- Joins a gearmotor's shaft to a wheel axle inside a rover; thirty a year.
- Datum: the axle's inner end, with distances positive toward the motor, in mm.
- Axle: 8 diameter, with a flat 3.5 from its centre that runs from 0 to −10. A circlip sits on the axle at −14.
- Motor shaft: 6 diameter, ends at +1, with a flat 2.5 from its centre from +1 to +16. The motor's boss begins at +17.
- Both shafts are held in line by their housings.
- Torque 1 N m running and 3 N m at stall, in both directions.
- It turns in a channel 24 wide that is open at the top. The motor is fitted last, so its end has to be secured from there.

With both shafts already in line, a rigid sleeve is enough. It is turned from 303 stainless, 16 mm across and 23 mm long, which leaves 4 mm to each side of the channel.

An 8 mm bore 12 deep meets a 6 mm bore 11 deep. Both are cut in one chucking, because any offset between them would keep both shafts bent and send a load round their bearings once a turn. The axle stops 1 mm short of the step, so it touches neither the step nor the motor's shaft. The screws still tie both shafts together endways, so the axle's bearings have to take any push on the wheel.

One M4 set screw bears on each flat. At stall the flat tips against the edge of the screw's 2.5 mm point: 3 N m / 1.25 mm = 2.4 kN, less what friction takes, so a full stall may dent the flat. The walls are 4 and 5 mm thick there, which gives more than five turns of thread in steel. Both screws enter from the same side, so the last one can be tightened from the channel's open top. Small chamfers lead the shafts in.

The part in CadQuery (millimetres):

```python
"""Coupling.

Its axis is z, which points away from the motor; the axle's inner end, the brief's datum, lies at z = -15. The set screws enter from +y.
"""

import cadquery as cq

LEAD_IN = 0.4
B608 = (8, 22, 7)
COUPLING_D, COUPLING_IN, COUPLING_OUT, COUPLING_STEP, SET_SCREWS = 16, -27, -4, -16, (-9.5, -22.5)
SHAFT_D = 6

sleeve = (
    cq.Workplane("XY", origin=(0, 0, COUPLING_IN))
    .circle(COUPLING_D / 2)
    .circle(SHAFT_D / 2)
    .extrude(COUPLING_OUT - COUPLING_IN)
    .faces(">Z")
    .workplane()
    .hole(B608[0], COUPLING_OUT - COUPLING_STEP)
    .faces("<Z or >Z")
    .edges()
    .chamfer(LEAD_IN)
)

for z, d in zip(SET_SCREWS, (B608[0], SHAFT_D)):
    screw_hole = cq.Workplane("XZ", origin=(0, COUPLING_D / 2, z)).circle(4 / 2).extrude((COUPLING_D - d) / 2 + 1)
    sleeve = sleeve.cut(screw_hole)

result = sleeve
```
